Each extruder has two of these shafts, 24 a year, which carry interchangeable screw elements at 600 rpm in a barrel at up to 250 °C. A shaft takes 150 Nm, 367 Nm if its screw jams, and 13.6 kN of thrust toward the gearbox. From the elements' gearbox end, their 14 mm hexagonal bores reach 1080 toward the die, where a screwed tip with an M8 stud 17 long clamps them; the other way come a setting ring of bore 15.85 (0 to 6.5), a PTFE packing of bore 20 (7 to 17), its follower (to 31), and a coupling with a 14 mm hexagonal socket (61 to 91), in which the shaft butts on the drive and a 2.5 mm screw point locks it at 83. For cleaning it must draw out toward the die, and go back through the packing unharmed.

The elements' bores limit this shaft to a hexagon of 13.95, and the torque has to fit in it: 5.29 × 150,000 / 13.95³ = 292 MPa of shear. A jam gives 715, against about 840 at yield, so I want H13 at 52 HRC, which also keeps its strength at 250 °C. After a jam the shaft must be inspected.

It is turned, its flats are milled, then it is hardened and ground. The flats run out in a 6 mm radius, since a sharp end would start a crack.

A collar of 19.92 takes the thrust from the setting ring and is also the journal in the packing. Nothing behind it is thicker, so the shaft draws out forward. Its rear edge tapers over 8 mm, to open the soft packing gently on the way back.

The shaft ends 1 mm inside the last element, so the tip clamps the elements and not the shaft. A shallow hole in one flat takes the locking screw's point.

The part in build123d (millimetres):

```python
"""Screw shaft. The stack bears through the setting ring on the collar, which runs in the packing."""

import math
from build123d import *

INLET_X = 810
HEX = 14
HEX_PLAY = 0.05
ELEMENT_L = {"Feed element": 45, "Conveying element": 30, "Reverse element": 15, "Kneading block": 30, "Neutral block": 30, "Mixing element": 30}
RECIPE = [("Feed element", 4), ("Conveying element", 4), ("Kneading block", 3), ("Neutral block", 1), ("Reverse element", 1), ("Feed element", 3),
          ("Conveying element", 4), ("Kneading block", 2), ("Mixing element", 1), ("Reverse element", 1), ("Feed element", 1), ("Conveying element", 8)]
STACK = [kind for kind, count in RECIPE for _ in range(count)]
STACK_X, STACK_L = INLET_X - 1, sum(ELEMENT_L[kind] for kind in STACK)
SEAL_JOURNAL = 20
JOURNAL_PLAY = 0.08
JOURNAL_L = 55
COUPLING_X = 900
SET_SCREW_Z = (-8, 8)
HEX_CORNERS = 15.8
TIP_THREAD = 20
JOURNAL_LEAD = 8
SETTING_RING, COLLAR_R, RUN_OUT_R, RUN_OUT_END = 6.5, 1, 6, 2.5  # the ring's width as made; the flats run out in a radius, this far from the collar
DOG = (2.5, 1.25)
NOSE_R = 4
PITCH = {3: 0.5, 4: 0.7, 5: 0.8, 6: 1, 8: 1.25, 10: 1.5, 12: 1.75, 20: 2.5}
M3, M4, M5, M6, M8, M10, M12, M20 = PITCH.items()
G38 = (16.66, 1.337)
G12 = (20.96, 1.814)
UNF = (12.7, 1.27)
CUT, ORIGIN = Mode.SUBTRACT, ((0, 0),)


def outline(*corners):
    """A polygon; a third number rounds that corner."""
    with BuildSketch() as sketch:
        with BuildLine():
            Polyline(*[corner[:2] for corner in corners], close=True)
        make_face()
        for u, v, radius in (corner for corner in corners if len(corner) == 3):
            fillet(sketch.vertices().sort_by_distance((u, v, 0))[0], radius)
    return sketch.sketch


def across(axis, level):
    return {"X": Plane.YZ.offset(level), "Y": Plane.XZ.offset(-level), "Z": Plane.XY.offset(level)}[axis]


def prism(sketch, start, end, axis="Z", mode=Mode.ADD):
    extrude(across(axis, min(start, end)) * sketch, amount=abs(end - start), dir=getattr(Axis, axis).direction, mode=mode)


def rod(diameter, start, end, axis="Z", at=ORIGIN, mode=Mode.ADD):
    middle = (start + end) / 2
    with Locations(*[{"X": (middle, u, v), "Y": (u, middle, v), "Z": (u, v, middle)}[axis] for u, v in at]):
        Cylinder(diameter / 2, abs(end - start), rotation={"X": (0, 90, 0), "Y": (90, 0, 0), "Z": (0, 0, 0)}[axis], mode=mode)


def hole(diameter, start, end, axis="Z", at=ORIGIN):
    rod(diameter, start, end, axis, at, CUT)


def core_size(thread):
    return {M12: 10.2, G38: 15.25, G12: 19, UNF: 11.5}.get(thread, round(thread[0] - thread[1], 1))


def tapped(thread, mouth, end, axis="Z", at=ORIGIN, spare=3):
    """A blind thread, drilled some pitches deeper."""
    hole(thread[0], mouth, end, axis, at)
    hole(core_size(thread), end, end + math.copysign(spare * thread[1], end - mouth), axis, at)


def turned(*profile, mode=Mode.ADD):
    """A closed profile of (diameter, z) about Z; a third number rounds that corner."""
    revolve(Plane.XZ * outline(*[(diameter / 2, *rest) for diameter, *rest in profile]), Axis.Z, mode=mode)


BACK = Plane((0, 0, 0), x_dir=(-1, 0, 0), z_dir=(0, 1, 0)).location


def flat_cut(start, end, *run_outs):
    """What the cutter takes off one flat of a screw shaft; at these of its ends the flat rises to the hexagon's corners on the cutter's radius."""
    flat = (HEX - HEX_PLAY) / 2
    past = RUN_OUT_R - math.sqrt(RUN_OUT_R**2 - (RUN_OUT_R + flat - HEX_CORNERS / 2) ** 2)
    low, high = (z + way * (past if z in run_outs else RUN_OUT_R + 1) for z, way in ((start, -1), (end, 1)))
    return [(x, z, RUN_OUT_R) for x, z in ((flat, low), (flat + 3 * RUN_OUT_R, low), (flat + 3 * RUN_OUT_R, high), (flat, high))]


SHAFT_ENDS = 1 - STACK_L, COUPLING_X - STACK_X
FLAT_CUTS = [flat_cut(*sorted(ends), ends[1]) for ends in zip(SHAFT_ENDS, (SETTING_RING - RUN_OUT_END, JOURNAL_L + RUN_OUT_END))]


def dog_hole(flats, z, turn=0):
    """In the flat toward +Y of a hexagon about Z, for a coupling screw's point."""
    with Locations(Rot(Z=turn) * Pos(0, (flats - HEX_PLAY) / 2, z) * BACK):
        Cylinder(DOG[0] / 2, 2 * DOG[1], mode=CUT)


(tip, tail), collar = SHAFT_ENDS, SEAL_JOURNAL - JOURNAL_PLAY
with BuildPart() as cutter:
    for corners in FLAT_CUTS:
        prism(outline(*corners), -HEX / 2, HEX / 2, "X")
with BuildPart() as part:
    turned((0, tip), (HEX - 1, tip), (HEX_CORNERS, tip + 2), (HEX_CORNERS, SETTING_RING, COLLAR_R), (collar, SETTING_RING), (collar, JOURNAL_L - JOURNAL_LEAD),
           (HEX_CORNERS, JOURNAL_L, NOSE_R), (HEX_CORNERS, tail - 2), (HEX - 1, tail), (0, tail))
    with PolarLocations(0, 6):
        add(cutter.part, mode=CUT)
    tapped(M8, tip, tip + TIP_THREAD)
    dog_hole(HEX, tail + SET_SCREW_Z[0])

result = part.part
```
